A welded switchgear house, 5758 mm long and about 3.4 t, stands outdoors on a base frame. This is the frame's front member. Sizes run from the house's left front corner at ground level: x right, y back, z up.

- Its front face stands at y 4.2; end members run back from it, their outer faces 4.2 mm inside each end of the house.
- The floor sheets lie on it at z 102 and are welded down.
- M12 floor anchors sit at x 340, 1137, 2051, 2965, 3879, 4793 and 5504, y 27.2. They are drilled and tightened from above, through 33 mm holes in the floor.
- An earth pad is clamped on its front by two M12 threads at x 5620 ± 22.2, z 46. A 6.35 mm copper bar lies behind. Nobody can hold a nut there later.
- When the house is lifted, its welded walls share the bending.
- 40 a year.

The member needs a flat face in front, a ledge for the floor and a foot for the anchors. A rolled channel, 102 × 41 × 6 mm with its flanges pointing back, gives all three, so the part is sawn from stock mild steel, drilled and painted after welding.

Both ends are mitred at 45°, so that the frame's corners close without an open channel end; the knife edges are broken 0.25 mm.

Each anchor has a 14 mm hole in the lower flange and a 30 mm hole straight above it, through which drill and socket pass. The large hole leaves 3 mm of flange at its outer edge, which is acceptable because the floor is welded over it.

For the earth pad the web is tapped M12. Its 6 mm hold 3.4 threads. Bolts screwed through from behind, before the floor goes on, then stand out as fixed studs, and the pad's nuts are worked from outside. Paint or mill scale under the pad would leave a fault's current only these two bolts to pass through, so the web is ground bright on both faces where bar and pad lie, 90 × 51 mm, before the bar is bolted on. The pad's seat in front and the studs are masked while the house is painted. Contact grease, wiped on the seat as the pad is fitted, keeps rust from under it.

The model, in CadQuery:

```python
"""Front base rail.

x = 0 is the middle of the house's length, 2879 mm from its left end; y = 0 is the rail's front face, which stands at y 4.2 in the house.
"""

import cadquery as cq

EDGE_BREAK = 0.25  # on pieces too large to tumble, cut edges that a hand meets are sanded off before the coat
NEMA_PITCH = 44.45
SWITCH_BAY, BAY, METER_BAY, FEEDERS = 680, 914, 508, 5
BAY_LINES = [SWITCH_BAY + BAY * i for i in range(FEEDERS + 1)]
BAY_X = [x + BAY / 2 for x in BAY_LINES[:-1]]
LENGTH = BAY_LINES[-1] + METER_BAY
METER_X = LENGTH - METER_BAY / 2
BASE_H, BASE_W, BASE_WALL, BASE_IN = 102, 41, 6, 4.2  # base channel, set in behind the walls
ANCHOR_D, ANCHOR_ACCESS, ANCHOR_IN = 14, 30, 23  # one M12 anchor a bay; drill and socket reach them through floor and upper flange
EARTH_PAD_Z = 46
EARTH_PAD_X = LENGTH - 138
BAY_MIDDLES = [SWITCH_BAY / 2, *BAY_X, METER_X]


def channel(length, w=BASE_W, h=BASE_H, wall=BASE_WALL):
    """Rolled channel along x, its back on y = 0 and its lower flange on z = 0."""
    return (
        cq.Workplane("YZ")
        .workplane(offset=-length / 2)
        .polyline([(0, 0), (w, 0), (w, wall), (wall, wall), (wall, h - wall), (w, h - wall), (w, h), (0, h)])
        .close()
        .extrude(length)
    )


def mitres(bar, length, edge):
    """The knife edges that the saw leaves are taken off."""
    for s in (-1, 1):
        corner = (
            cq.Workplane("XY")
            .polyline([(s * length / 2, 0), (s * length / 2, BASE_W), (s * (length / 2 - BASE_W), BASE_W)])
            .close()
            .extrude(BASE_H)
        )
        bar = bar.cut(corner)
    return bar.edges("|Z").edges("<Y").chamfer(edge)


anchors = [(x - LENGTH / 2, ANCHOR_IN) for x in BAY_MIDDLES]
anchor_holes = cq.Workplane("XY").pushPoints(anchors).circle(ANCHOR_D / 2).extrude(BASE_WALL)
access_holes = (
    cq.Workplane("XY")
    .workplane(offset=BASE_H - BASE_WALL)
    .pushPoints(anchors)
    .circle(ANCHOR_ACCESS / 2)
    .extrude(BASE_WALL)
)
earth_holes = (  # the pad's seat round them, 90 x 51, is ground bright and masked for the paint, as are the studs
    cq.Workplane("XZ")
    .pushPoints([(EARTH_PAD_X - LENGTH / 2 + s * NEMA_PITCH / 2, EARTH_PAD_Z) for s in (-1, 1)])
    .circle(12 / 2)
    .extrude(-BASE_WALL)
)

rail = mitres(channel(LENGTH - 2 * BASE_IN), LENGTH - 2 * BASE_IN, EDGE_BREAK)
result = rail.cut(anchor_holes).cut(access_holes).cut(earth_holes)
```
